A small stand carries the motor and belt shaft of a wafer elevator. It has two legs, one at each side of a shaft block, and one part should fit both sides. The belt is tensioned by sliding the whole stand on the base, 2 mm each way from the middle.

Take x from the shaft's axis, y along the belt, z up from the base. The block is 62 mm wide and 46 mm deep between the legs. Above z 75 it widens to 78 mm and rests on them. It has M4 threads in its sides at y ±14, z 58. The base has M4 threads at x ±44, y ±16.5. A sheet cover is screwed to the stand's front with M3 at x ±35, z 22.

From y 23 back, the stand slides in a notch of the motor's liner: x ±51 up to z 7, ±40 above that. The belt transmits up to 0.2 N m / 8.6 mm = 23 N, 30 mm above the base. The loader's air is filtered. We need 300 legs a year.

Each leg is an angle: an 8 mm upright, 75 mm high and 46 mm deep, on a 6 mm foot. The block's shoulders rest on the upright's top, so the M4 side screws only hold the parts together. Milling the angle from a block of 6061-T6 gives square faces without a weld or a bend radius in the corner. It is tumbled and anodised.

The foot reaches 11 mm outward, to x 50, which is 1 mm inside the liner's notch. That just takes a 9 mm washer, 0.5 mm off the upright. Its two slots are 4.5 mm wide and allow 4 mm of travel along the belt.

The side screws' heads are sunk 4.5 mm into the upright, leaving 3.5 mm under them. Standing proud, a 4 mm head would be in the way of the foot screw below it.

The thread for the front cover is repeated in the rear edge, so a leg turned round serves the other side.

The part in OpenSCAD (millimetres):

```openscad
// Motor leg.
// An angle whose slotted foot lets the stand slide to tension the belt.
// x = 0 is the middle of the upright, 35 mm from the shaft's axis; z = 0 is the top of the base.
// leg_top, stand_cover_z and shaft_block_screw_z count from the base's underside, base_t lower.

$fn = 96;
eps = 0.01;

pitch_m3 = 0.5;
clearance_m4 = 4.5;
counterbore_m4 = 8;
thin_sheet = 1;
base_t = 12;
stand_w = 78;
stand_d = 46;
leg_t = 8;
foot_w = 11;
foot_t = 6;
foot_slot = 4;
leg_x = (stand_w - leg_t) / 2;
leg_top = 87;  // under the shaft block's shoulder
foot_screw_x = 44;
stand_screw_y = 16.5;
stand_cover_z = 34;
stand_cover_screw_l = 6;
shaft_block_screw_y = 14;
shaft_block_screw_z = 70;
shaft_block_grip = 3.5;  // under the screw's head
shaft_block_sunk = 4.5;  // its counterbore

module bore(diameter, z0, z1) {
    translate([0, 0, z0]) cylinder(d = diameter, h = z1 - z0);
}

function thread_depth(pitch, engaged) = ceil(engaged + 1.5 * pitch);

// A blind tapped hole down from the current place, drilled three pitches past its thread.
module tap(m, pitch, engaged) {
    depth = thread_depth(pitch, engaged);
    bore(m, -depth, eps);
    bore(m - pitch, -depth - 3 * pitch, -depth + eps);
}

module angle() {
    rotate([90, 0, 0])
        linear_extrude(stand_d, center = true) {
            translate([-leg_t / 2, 0]) square([leg_t, leg_top - base_t]);
            square([leg_t / 2 + foot_w, foot_t]);
        }
}

module slot() {
    translate([0, 0, -eps])
        linear_extrude(foot_t + 2 * eps)
            hull()
                for (s = [-1, 1])
                    translate([0, s * foot_slot / 2]) circle(d = clearance_m4);
}

module shaft_block_hole() {
    bore(clearance_m4, -eps, shaft_block_grip + eps);
    bore(counterbore_m4, shaft_block_grip, shaft_block_grip + shaft_block_sunk + eps);
}

module motor_leg() {
    difference() {
        angle();
        for (s = [-1, 1]) {
            translate([foot_screw_x - leg_x, s * stand_screw_y, 0]) slot();
            translate([-leg_t / 2, s * shaft_block_screw_y, shaft_block_screw_z - base_t])
                rotate([0, 90, 0]) shaft_block_hole();
            // in both edges, so that it serves on either side
            translate([0, s * stand_d / 2, stand_cover_z - base_t])
                rotate([-90 * s, 0, 0]) tap(3, pitch_m3, stand_cover_screw_l - thin_sheet);
        }
    }
}

motor_leg();
```
